The thumb of an artificial hand hangs, with its drive, from one small piece that stands on the wrist's flat deck; 400 are needed a year. From the centre of that deck, with x across the hand, y toward the palm and z up, an M3 screw comes up through the deck at (-1, 15) mm and a 2 mm dowel stands 3 mm proud of it at (4.5, 15), while the drive's tail, 12.6 mm high and centred at z = 23, offers a flat face at y = 19.4 with M2.5 threads at x = -1.5 and 4.5. The thumb's tip may carry 12 N in any direction, up to 103 mm to the side of the M3 screw or 93 mm above the deck, and must not wander.

The thumb's long lever asks for stiffness in a small space, so I mill the bracket from aluminium 7075-T6. Its side profile is cut first, 13 mm wide, then the seat and the holes.

The foot is 10 mm high, enough for an M3 thread 6 mm deep. The dowel beside it, in a 2.03 mm hole, places the bracket but can't alone stop it turning, because the screw passes a 3.4 mm hole in the deck. The screw's clamp must do that: 12 N at 108 mm from the dowel asks for 236 N at the screw, 5.5 mm away, and 2 kN of clamp at a friction of 0.15 gives 300 N. So the screw is tightened to 1.2 N m; if it slipped, the thumb's tip could wander about 4 mm to either side.

The upright is 4.5 mm thick below the seat and 3.5 mm behind it. The worst twist is 12 N x 103 mm = 1.24 N m, about 28 MPa on a 13 x 3.5 mm section. With the thumb upright, bending at the seat's lower edge gives 12 N x 76 mm = 0.91 N m, or about 34 MPa. Strength is ample.

The drive's tail sits in a recess 1 mm deep and 12.66 mm high. Its two edges hold the tail square, so the two M2.5 screws only clamp. Their heads are countersunk into the palm side. The inner corner at the foot has a 3.2 mm radius.

CAD program (CadQuery, mm):

```python
"""Thumb bracket. x and y count from the deck's centre, but z from 7 mm below the deck."""

import cadquery as cq

DECK_Z = 7
BRACKET_FOOT = ((-1, 15), (4.5, 15))
FOOT_HOLES, DOWEL_SLIP = (6, 7, 4), 2.03  # depth of thread, tap drill and dowel hole
HOUSING_W = 12.6
TAIL_Y = (-5.4, 0.6)
TAIL_SCREWS = (-18.5, -24.5)
SWING_AT = (-20, 18.8, 30)
BRACKET_X, BRACKET_T, BRACKET_TOP, BRACKET_TOE, BRACKET_FACE = (-5, 8), 3.5, 38, (11, 17), (12.5, 33.5)
SINK_D = 5.6  # ISO 10642 M2.5


def foot_holes(body, screw, dowel):
    """An M3 thread and a dowel hole in a foot that stands on the wrist ring."""
    foot = cq.Workplane("XY", origin=(0, 0, DECK_Z))
    return (
        body.cut(foot.moveTo(*screw).circle(3 / 2).extrude(FOOT_HOLES[0]))
        .cut(foot.moveTo(*screw).circle(2.5 / 2).extrude(FOOT_HOLES[1]))
        .cut(foot.moveTo(*dowel).circle(DOWEL_SLIP / 2).extrude(FOOT_HOLES[2]))
    )


seat = SWING_AT[1] + TAIL_Y[1]
width = BRACKET_X[1] - BRACKET_X[0]
outline = [
    (BRACKET_TOE[0], DECK_Z),
    (seat, DECK_Z),
    *((seat + BRACKET_T, z) for z in BRACKET_FACE),
    (seat + 2, BRACKET_TOP),
    (seat - 1, BRACKET_TOP),
    (seat - 1, BRACKET_TOE[1]),
    BRACKET_TOE,
]
bracket = (
    cq.Workplane("YZ", origin=(BRACKET_X[0], 0, 0))
    .polyline(outline)
    .close()
    .extrude(width)
    .edges(cq.selectors.NearestToPointSelector((sum(BRACKET_X) / 2, seat - 1, BRACKET_TOE[1])))
    .fillet(3.2)
)

# seat of the swing housing's tail
bracket = bracket.cut(
    cq.Workplane("XY", origin=(0, seat - 1, SWING_AT[2])).box(40, 2, HOUSING_W + 0.06)
)

bracket = (
    bracket.copyWorkplane(cq.Workplane("ZX", origin=(SWING_AT[0], seat + BRACKET_T, SWING_AT[2])))
    .pushPoints([(0, -z) for z in TAIL_SCREWS])
    .cskHole(2.7, SINK_D, 90, depth=6)
)

result = foot_holes(bracket, *BRACKET_FOOT)
```
